- Purpose: guides the 5 mm steel rod of a vacuum actuator where it leaves the can, and stops its return stroke.
- Datum: the face of the 3 mm bracket on which the can sits. The bracket has a 9.4 mm hole.
- The can's 1 mm floor is raised round the rod, leaving a recess 2 mm high and 19 mm across, with a 9.2 mm hole.
- The rod slides 12 mm. At rest, an 11 mm collar on it lands 4.5 mm above the datum, with about 62 N of spring force.
- For service the rod must tilt: its eye, 64 mm below the datum, has to lift 5.75 mm sideways over a pin.
- 120 °C air, dust and splash; no lubrication.
- 100,000 a year.

The rod has to run closely yet tilt by 5.1° (5.75 mm in 64 mm). A straight bore can't do both, so the bore is an hourglass. Its throat is 5.2 mm wide and only 1.5 mm long, and it flares by about 7° below and 8° above. The eye can then lift about 7 mm.

A flange 15 mm across and 2 mm thick fills the recess. Bolting the can to the bracket traps it, so the guide needs no fixing of its own. Necks of 9 mm pass through both holes and centre it.

The upper neck ends 4.5 mm above the bracket and is the rod's stop. Its end has 33 mm², so 62 N presses it to about 2 MPa.

I injection mould it in PPS with 30 % glass and 15 % PTFE. At 120 °C it keeps about half its stiffness, which is ample for 2 MPa. The PTFE lets it run dry on steel; with glass alone it would wear the rod. The necks taper slightly from the flange, so the part leaves the mould.

CAD program (OpenSCAD, mm):

```openscad
// Rod guide.

$fn = 96;

ROD_D = 5;
COLLAR_Z = 4.5;
GUIDE_D = 9;

GUIDE_IN = [
    [ROD_D / 2 + 0.45, COLLAR_Z],
    [ROD_D / 2 + 0.1, 2],
    [ROD_D / 2 + 0.1, 0.5],
    [ROD_D / 2 + 0.6, -3.5]
];  // an hourglass, so that the rod can tilt and its eye can lift over the pin
GUIDE_OUT = [
    [GUIDE_D / 2 - 0.1, -3.5],
    [GUIDE_D / 2, 0],
    [7.5, 0],
    [7.5, 2],
    [GUIDE_D / 2, 2],
    [GUIDE_D / 2 - 0.1, COLLAR_Z]
];
points = concat(GUIDE_OUT, GUIDE_IN);

rotate_extrude()
    polygon(points);
```
